- Floor of the bracket that hangs a hydraulic hammer on a rock breaker's arm.
- Datum: centre of the plate, on the hammer's axis; x points away from the turret.
- Below: the hammer's flange, 640 × 372 mm and 20 mm thick, with 22 mm holes for M20 bolts at x = ±57, ±170 and ±285, y = ±160 mm.
- The flange is open in the middle. An elastic damper on the hammer's cell, 140 mm across, presses up against the plate there.
- Above: two upright plates, 20 mm thick, welded on with inner faces at y = ±114 mm, from x = −268 to 248.
- Load: 45 kN m about y, and hammer shock.
- Rain, dust, stones.
- 60 a year.

This plate turns the load of two uprights into twelve bolts, and closes the hammer's box from above. It takes the flange's outline, 640 × 372 mm with 15 mm corners, and stays solid in the middle, where the damper needs a flat face.

S355 plate is cut to shape. The 22 mm bolt holes are drilled after the uprights are welded on, because welding draws the plate and the holes must still meet the flange's.

If the joint tips about its far edge, 45 kN m puts about 16 kN on each bolt of the end row. The farthest of these stands 45 mm from the end of an upright. On a strip 90 mm wide, 25 mm of thickness keeps the bending to 16,000 × 45 / (90 × 25² / 6) = 77 MPa.

The bolts' centres are 26 mm outside the uprights, so an M20 head clears them by almost 9 mm.

CAD program (CadQuery, mm):

```python
"""Bracket base."""

import cadquery as cq

ARM_PLATE = 25
HAMMER_FLANGE = (640, 372)
HAMMER_BOLTS = [(x, y) for x in (-285, -170, -57, 57, 170, 285) for y in (-160, 160)]

result = (
    cq.Workplane("XY")
    .box(*HAMMER_FLANGE, ARM_PLATE, centered=(True, True, False))
    .edges("|Z")
    .fillet(15)
    .faces(">Z")
    .workplane(origin=(0, 0, ARM_PLATE))
    .pushPoints(HAMMER_BOLTS)
    .hole(22)
)
```
